The battery bay of a toy robot needs two end contacts. One touches a cell's plus pole; the other carries a coil spring, 4.5 mm inside, for a minus pole. Use one piece for both: 200,000 a year.

Datum: the underside of the bay's roof. The roof is 1.5 mm thick, with a hole of 4.0 by 1.2 mm over the contact. The AA cell's axis is 7.5 mm down, the door 15.5 mm down. The contact slides up into a slot 10.3 mm wide and 0.5 mm thick. A window 8 mm wide opens the slot toward the cell, and the contact's face lies 1.0 mm behind the bay's wall.

The roof ends 2.6 mm behind the contact's face, with free room beyond. Above the roof, the plus contact takes a fuse's leg, 0.5 mm thick, and the minus contact two 28 AWG wires, 0.9 mm thick over their insulation. Current is 1 A at most. The shortest plus pole stands out 1.0 mm. A cell put in backwards must make no contact.

The contact is a plate 10 mm wide and 13.2 mm high, blanked from 0.3 mm steel and nickel plated. Steel is cheap, solders well once plated, and 1 A is little for this section.

A round dimple, 0.5 mm high, faces the cell on its axis. It brings the contact to 0.5 mm behind the wall, so even a 1.0 mm plus pole reaches it. A cell put in backwards rests its flat end on the wall beside the window and stays 0.5 mm away. On the other contact the same dimple, 4.2 mm across at its foot, centres the spring.

A tag 3.6 mm wide passes up through the roof and is bent over on top. That one bend holds the contact in its slot and offers a place for the leads, with a 1.5 mm hole, partly beyond the roof's edge, to hook them in before soldering. Piercing, embossing and blanking all happen in one progressive die.

CAD program (CadQuery, mm):

```python
"""Terminal, its tag bent as in place. The roof's underside is y = 0 and up is +y; the cell lies toward -z."""

import cadquery as cq

WALL = 1.5
DECK_Z = 24.5
CELL_Z = 15.5
CONTACT_T = 0.3
CONTACT_W = 10
CONTACT_FOOT = 9.8
TAG_W, TAG_L, TAG_LIFT, TAG_HOLE_D, TAG_HOLE_AT = 3.6, 4.1, 0.05, 1.5, 2.4  # beyond the bend
DIMPLE_D, DIMPLE_H = 3.2, 0.5  # meets the shortest plus pole, stays clear of a reversed cell, and centres a spring

TAG_BEND = WALL + TAG_LIFT - CONTACT_T  # where a tag's bend begins, above the contact's top edge

height = DECK_Z - WALL - CONTACT_FOOT
width = CONTACT_W
t, w = CONTACT_T, TAG_W / 2

plate = (
    cq.Workplane("XY")
    .polyline([
        (-width / 2, -height),
        (width / 2, -height),
        (width / 2, -0.6),
        (width / 2 - 0.6, 0),
        (-width / 2 + 0.6, 0),
        (-width / 2, -0.6),
    ])
    .close()
    .extrude(t)
    .edges("|Z and <Y")
    .fillet(0.5)
)

tag = (
    cq.Workplane("YZ")
    .moveTo(0, 0)
    .lineTo(TAG_BEND, 0)
    .tangentArcPoint((TAG_BEND + 2 * t, 2 * t), relative=False)
    .lineTo(TAG_BEND + 2 * t, 2 * t + TAG_L)
    .lineTo(TAG_BEND + t, 2 * t + TAG_L)
    .lineTo(TAG_BEND + t, 2 * t)
    .tangentArcPoint((TAG_BEND, t), relative=False)
    .lineTo(0, t)
    .close()
    .extrude(w, both=True)
    .edges("|Y and >Z")
    .fillet(0.8)
)
tag_hole = cq.Workplane("XZ").center(0, 2 * t + TAG_HOLE_AT).circle(TAG_HOLE_D / 2).extrude(-5)

dimple = (
    cq.Workplane("XZ", origin=(0, CELL_Z - DECK_Z + WALL, 0))
    .polyline([(0, 0), (DIMPLE_D / 2 + DIMPLE_H, 0), (DIMPLE_D / 2, -DIMPLE_H), (0, -DIMPLE_H)])
    .close()
    .revolve(360, (0, 0), (0, 1))
)

result = (
    plate
    .union(tag.cut(tag_hole))
    .union(dimple)
    .cut(dimple.translate((0, 0, t)))
)
```
